- Closes the greased gearbox of a robot's right track and carries the far ends of two gear pins.
- Datum: track's middle at glass level; X along the track, Y off the glass, Z outward, mm.
- Gear case face: Z−11.8. Three 2.2 screws at (44, 34), (23, 12), (28.5, 45.5), on posts ending at Z−18.5.
- Motor bracket, part of the case: X0 to 2.4, Y17.4 to 53.5, out to Z−31.6. It stands across this part's open end.
- Pins, 3 mm: (28.6, 28.0) to Z−26.7, gear face Z−22.8; (12.7, 29.4) to Z−30.3, gear face Z−27.3. The first carries up to 90 N, shared with the case.
- Output gear: 23.6 across at (40, 17); shaft end Z−22.6.
- Worm: 8.4 across, X7 to 18, at Y39.9, Z−25.3.
- Chassis floor: opening X15.6 to 54.4, to Z−25.3; this part presses the gasket round it down to Y17.4, with a 2.9 screw at (36, Z−31.8).
- Fan: keep above Z−32.2 near X0.
- Damp air; 60,000 a year.

Two limits pull on the depth: the worm needs room to Z−29.5, but the floor opening ends at Z−25.3. So the lid has two levels. It is shallow, to Z−24.9, where it passes the floor, and deep, to Z−31.6, only over the worm and its wheel. That leaves 0.4 mm at the opening and 0.5 mm over the worm.

It is moulded in ABS with a 1.6 mm wall. Each pin end sits in a boss with a 3.1 mm bore, which slips on at assembly yet stops the pin from bending under the gear load. The bosses end 0.2 mm from the gears, and a pad stands 0.3 mm from the shaft's end to limit its float.

A 2 mm flange seats on the gasket. The ear for the chassis screw is slotted toward its tip, so it needs no slide in the mould. Three sunk wells bring the screw heads down to the case's posts.

The part in build123d (millimetres):

```python
"""Gear lid."""

import math
from functools import cache
from build123d import *

DRAFT = 1
RIB_DRAFT = 0.6
SCREW_HOLE = 3.2
SMALL_HOLE = 2.4
SMALL_WELL = 4.8
EAR = 2  # thickness under a screw's head
GASKET_Z = 17.4
AXLE_X = 40
AXLE_Z = 17
TUNNEL = 9.8
CASE_WALL = 2
CASE = TUNNEL + CASE_WALL
CASE_FLANGE = 3.5
SHAFT_START = -22.6
GEAR_PIN_D = 3
PIN_PLAY = 0.1
MODULE = 0.6
PINION_TEETH = 15
GEAR_TEETH = 38
CENTRES = MODULE * (PINION_TEETH + GEAR_TEETH) / 2
MIDDLE_ANGLE, WHEEL_ANGLE = 136, 175
OUTPUT_AT = (AXLE_X, AXLE_Z)
MIDDLE_AT = (AXLE_X + CENTRES * math.cos(math.radians(MIDDLE_ANGLE)), AXLE_Z + CENTRES * math.sin(math.radians(MIDDLE_ANGLE)))
WHEEL_AT = (MIDDLE_AT[0] + CENTRES * math.cos(math.radians(WHEEL_ANGLE)), MIDDLE_AT[1] + CENTRES * math.sin(math.radians(WHEEL_ANGLE)))
MOTOR_Z = -25.3
MIDDLE_Z = -22.8
GEAR_W = 4
MIDDLE_PIN_Z, WHEEL_PIN_Z = -26.7, -30.3
BRACKET = 2.4
LID_WALL, LID_Z, LID_DEEP_Z, LID_TOP, LID_LEFT, LID_RIGHT, LID_BOTTOM, LID_STEP_X = 1.6, -24.9, -31.6, 53.5, 16, 54, 3, 22.6
LID_SCREWS, LID_POST_Z = [(44, 34), (23, 12), (28.5, 45.5)], -18.5
LID_EAR_X = 36
LID_EAR_Z = -31.8
UP = (Align.CENTER, Align.CENTER, Align.MIN)
CUT = Mode.SUBTRACT


def rounded(width, length, radius, at=(0, 0)):
    with BuildSketch() as sketch:
        with Locations(at):
            RectangleRounded(width, length, radius) if radius else Rectangle(width, length)
    return sketch.sketch


def outline(*corners):
    """A polygon, anticlockwise; a third number rounds that corner."""
    with BuildSketch() as sketch:
        Polygon(*[corner[:2] for corner in corners], align=None)
        for x, y, radius in (corner for corner in corners if len(corner) == 3):
            fillet(sketch.vertices().sort_by_distance((x, y, 0))[0], radius)
    return sketch.sketch


def prism(sketch, z0, z1, draft=DRAFT, mode=Mode.ADD, blend=0, bevel=0):
    """The sketch at z0, narrowing by the draft toward z1, where blend rounds the edge or bevel chamfers it."""
    with BuildPart() as block:
        extrude(sketch, abs(z1 - z0), taper=draft)
        if blend or bevel:
            (fillet if blend else chamfer)(block.faces().sort_by(Axis.Z)[-1].edges(), blend or bevel)
    solid = block.part if z1 > z0 else block.part.mirror(Plane.XY)
    return add(solid.moved(Pos(0, 0, z0)), mode=mode)


def posts(spots, d, z0, z1, draft=RIB_DRAFT, mode=Mode.ADD):
    """Round bosses, d across at z0, narrowing by the draft toward z1."""
    end = d / 2 - abs(z1 - z0) * math.tan(math.radians(draft))
    low, high = (d / 2, end) if z1 > z0 else (end, d / 2)
    with Locations(*[(x, y, min(z0, z1)) for x, y in spots]):
        return Cone(low, high, abs(z1 - z0), align=UP, mode=mode) if draft else Cylinder(low, abs(z1 - z0), align=UP, mode=mode)


def holes(spots, d, z0, z1, draft=0, lead=0):
    """Holes from their mouth at z0 to z1, with a lead-in chamfer."""
    mouth = [(d / 2 + lead, z0), (d / 2, z0 + math.copysign(lead, z1 - z0))] if lead else [(d / 2, z0)]
    with BuildPart() as core:
        turned((0, z0), *mouth, (d / 2 - abs(z1 - z0) * math.tan(math.radians(draft)), z1), (0, z1))
    with Locations(*spots):
        add(core.part, mode=CUT)


def turned(*profile, mode=Mode.ADD):
    """A profile of (radius, z) points revolved about Z."""
    with BuildSketch(Plane.XZ) as sketch:
        Polygon(*profile, align=None)
    return revolve(sketch.sketch, Axis.Z, mode=mode)


def lid_outline(inset, start=BRACKET):
    return outline((start, GASKET_Z + inset), (LID_LEFT + inset, GASKET_Z + inset), (LID_LEFT + inset, LID_BOTTOM + inset, 8 - inset),
                   (LID_RIGHT - inset, LID_BOTTOM + inset, LID_RIGHT - AXLE_X - inset), (LID_RIGHT - inset, 34 - 0.4 * inset, 12 - inset),
                   (33 - 0.4 * inset, LID_TOP - inset, 12 - inset), (start, LID_TOP - inset))


def flange(x0, x1):
    """A stretch of the flange that seats on the track gasket."""
    return rounded(x1 - x0, EAR, 0, ((x0 + x1) / 2, GASKET_Z + EAR / 2))


def slotted_ear(x, seat, root, z, hole):
    """An ear between two cheeks, from its root to a screw at z; its slot opens toward the tip, so that it needs no slide."""
    way = math.copysign(1, z)
    with BuildSketch() as channel:
        with Locations((x, seat)):
            Rectangle(2 * hole + 4, EAR + 3, align=(Align.CENTER, Align.MIN))
            with Locations((0, EAR + 0.07)):
                Rectangle(2 * hole + 0.6, 4, align=(Align.CENTER, Align.MIN), mode=CUT)
    prism(channel.sketch, root, z + way * hole, RIB_DRAFT)
    with BuildSketch(Plane.XZ.offset(-seat)) as slot:
        with Locations(Location((x, z), 90 + 90 * way)):
            Circle(hole / 2)
            Trapezoid(hole + 0.4, 4, math.degrees(math.atan(4 / 0.2)), align=(Align.CENTER, Align.MAX))
    extrude(slot.sketch, -EAR - 1, mode=CUT)


def lid_form(inset):
    """The gear lid's outer body, or the same body that much further in: deep over the worm, shallow over the gears."""
    with BuildPart() as form:
        prism(lid_outline(inset, BRACKET - 3 * bool(inset)), -CASE, LID_DEEP_Z + inset, RIB_DRAFT)
        shallow = outline((0, 0), (2 * LID_RIGHT, 0), (2 * LID_RIGHT, 2 * LID_TOP), (LID_STEP_X - inset, 2 * LID_TOP), (LID_STEP_X - inset, GASKET_Z + 0.3 + inset), (0, GASKET_Z + 0.3 + inset))
        prism(shallow, LID_DEEP_Z - 1, LID_Z + inset, RIB_DRAFT, CUT)
    return form.part


@cache
def make_gear_lid():
    inside = LID_Z + LID_WALL
    with BuildPart() as lid:
        add(lid_form(0))
        prism(flange(LID_LEFT - CASE_FLANGE, LID_RIGHT + CASE_FLANGE), -CASE, LID_Z - CASE_FLANGE - 0.2, RIB_DRAFT)
        slotted_ear(LID_EAR_X, GASKET_Z, LID_Z + 0.5, LID_EAR_Z, SCREW_HOLE)
        add(lid_form(LID_WALL), mode=CUT)
        posts([OUTPUT_AT], 7, inside, SHAFT_START - 0.3)  # thrust pad
        posts([MIDDLE_AT], GEAR_PIN_D + 3.4, inside, MIDDLE_Z - 0.2)
        posts([MIDDLE_AT], GEAR_PIN_D + 3.4, LID_Z, MIDDLE_PIN_Z - 1.3)
        holes([MIDDLE_AT], GEAR_PIN_D + PIN_PLAY, MIDDLE_Z - 0.2, MIDDLE_PIN_Z - 0.1, lead=0.3)
        posts([WHEEL_AT], GEAR_PIN_D + 3.4, LID_DEEP_Z + LID_WALL, MOTOR_Z - GEAR_W / 2 - 0.2)
        holes([WHEEL_AT], GEAR_PIN_D + PIN_PLAY, MOTOR_Z - GEAR_W / 2 - 0.2, WHEEL_PIN_Z - 0.1, lead=0.3)
        posts(LID_SCREWS, SMALL_WELL + 2.6, inside, LID_POST_Z)
        holes(LID_SCREWS, SMALL_WELL, LID_Z, LID_POST_Z - LID_WALL, RIB_DRAFT)
        holes(LID_SCREWS, SMALL_HOLE, LID_POST_Z, LID_POST_Z - LID_WALL)
    return lid.part


result = make_gear_lid()
```
